A 40 g satellite receiver with a compass stands above a spraying drone on this part, upright and clear of the power leads. Its foot is a socket of 4.1 mm bore and 16 mm depth; the receiver has one of 4.1 mm bore and 12 mm depth whose mouth is 133.5 mm above the foot's, and its centre of mass lies 17 mm above that mouth. An M3 set screw enters each socket from the same side, 8 mm from its bottom, and the compass must keep its heading; the rotors turn at 38 Hz or more in flight, sway must stay well away from that, and 300 are needed a year.

The sockets settle the diameter at 4 mm and the length at 16 + 133.5 + 12 = 161.5 mm. What remains is the material, and sway decides it.

In aluminium the stiffness at the receiver's centre of mass is 3 x 71,700 x 12.6 / 150.5³ = 0.79 N/mm. With 40 g on top the rod sways at 22 Hz, well under 38 Hz. The same rod in steel would sway at about 37 Hz, right at the slowest rotor speed, and could disturb the compass as well. So it is solid 7075-T6, cut to length from rod. The rotors pass 22 Hz only briefly as they start and stop.

A set screw on a round rod could slip round. Each end therefore has a milled flat, 0.5 mm deep and 6 mm long, centred 8 mm from the end. Both flats face the same way, so the heading is fixed at assembly. Chamfers of 0.5 mm lead the ends into their sockets.

The part in build123d (millimetres):

```python
"""Mast rod."""

from build123d import *

UP = (Align.CENTER, Align.CENTER, Align.MIN)
LEAD_IN = 0.5
ARM_Z = 514
CLAMP_H = 17.5
MAST_D = 4
RECEIVER_Z = 708
MAST_BOSS_H = 35
FOOT_SOCKET, RECEIVER_SOCKET, RECEIVER_HUB = 16, 12, 8
FLAT_AT = 8
FLAT_L = 6
FLAT_DEEP = 0.5
MAST_Z = CLAMP_H + MAST_BOSS_H - FOOT_SOCKET
MAST_L = RECEIVER_Z - RECEIVER_HUB + RECEIVER_SOCKET - ARM_Z - MAST_Z

with BuildPart() as rod:
    Cylinder(MAST_D / 2, MAST_L, align=UP)
    chamfer(rod.edges().filter_by(GeomType.CIRCLE), LEAD_IN)
    with Locations((MAST_D / 2, 0, FLAT_AT), (MAST_D / 2, 0, MAST_L - FLAT_AT)):
        Box(2 * FLAT_DEEP, MAST_D, FLAT_L, mode=Mode.SUBTRACT)

result = rod.part
```
